- Raises a drone's obstacle radar so that it sees over a battery cover beside it.
- Datum: the tower's roof, on the mast's axis. The cover's top is at z = 12; the radar's underside must be at least 25 mm above that.
- A metal ring, 88 mm bore, 94 mm outside and 9 mm high, lies on the roof; an identical ring lies under the radar. This part goes between them and centres both.
- Roof and radar each have a spigot that fills 3 mm of its ring.
- Two M4 screws, 50 mm long, rise from 3 mm below the roof's face into the radar, at y = ±30.
- Two 3 mm cables pass up the middle.
- Radar and receiver above weigh 0.37 kg; up to 3.4 g. Outdoors, wet.
- One per drone, 60 a year.

The radar has to stand at least 37 mm above the roof. The two rings give 18 mm, and a 24 mm neck brings it to 42 mm, which clears the cover by 30 mm. The 50 mm screws then still reach 8 mm into the radar.

The neck is a tube, 91 mm outside and 83 mm inside, with a 3 mm spigot at each end. The spigots are 87.7 mm across, 0.3 mm less than the rings' bore, and centre the stack.

Clamping through a plastic tube far from its wall would bend roof and radar. So each screw runs in its own 9 mm sleeve, tied to the wall by a 2 mm web. The sleeves are 36 mm long and reach 6 mm into each ring, where they meet the spigots of roof and radar. The middle stays open for the cables.

The load is only about 12 N, so PA12 is ample. Sintering makes tube, sleeves and webs in one piece without a mould.

The part in CadQuery (millimetres):

```python
"""Radar neck. Here z = 0 is the top of the lower ring, 9 mm above the tower's roof."""

import cadquery as cq

M4_HOLE = 4.5
SLIP = 0.3  # play in sintered nylon
BOSS_D = 9
RING_BORE = 88
RING_H = 9
SPIGOT_H = 3
NECK_D, NECK_H, MAST_SCREWS = 91, 24, 60


def turned(profile):
    """A solid of revolution about z, from (diameter, z) corners."""
    return (
        cq.Workplane("XZ")
        .polyline([(d / 2, z) for d, z in profile])
        .close()
        .revolve(360, (0, 0), (0, 1))
    )


spigot, room, reach = RING_BORE - SLIP, RING_BORE - 5, RING_H - SPIGOT_H
neck = turned([
    (room, -SPIGOT_H),
    (spigot, -SPIGOT_H),
    (spigot, 0),
    (NECK_D, 0),
    (NECK_D, NECK_H),
    (spigot, NECK_H),
    (spigot, NECK_H + SPIGOT_H),
    (room, NECK_H + SPIGOT_H),
])

# sleeves for the screws, from the tower to the radar
screws = cq.Workplane("XY", origin=(0, 0, -reach)).rarray(1, MAST_SCREWS, 1, 2)
sleeves = screws.circle(BOSS_D / 2).extrude(NECK_H + 2 * reach)
bores = screws.circle(M4_HOLE / 2).extrude(NECK_H + 2 * reach)

rib_start, rib_end = MAST_SCREWS / 2, room / 2 + 1
ribs = (
    cq.Workplane("XY")
    .rarray(1, rib_start + rib_end, 1, 2)
    .rect(2, rib_end - rib_start)
    .extrude(NECK_H)
)

result = neck.union(ribs).union(sleeves).cut(bores)
```
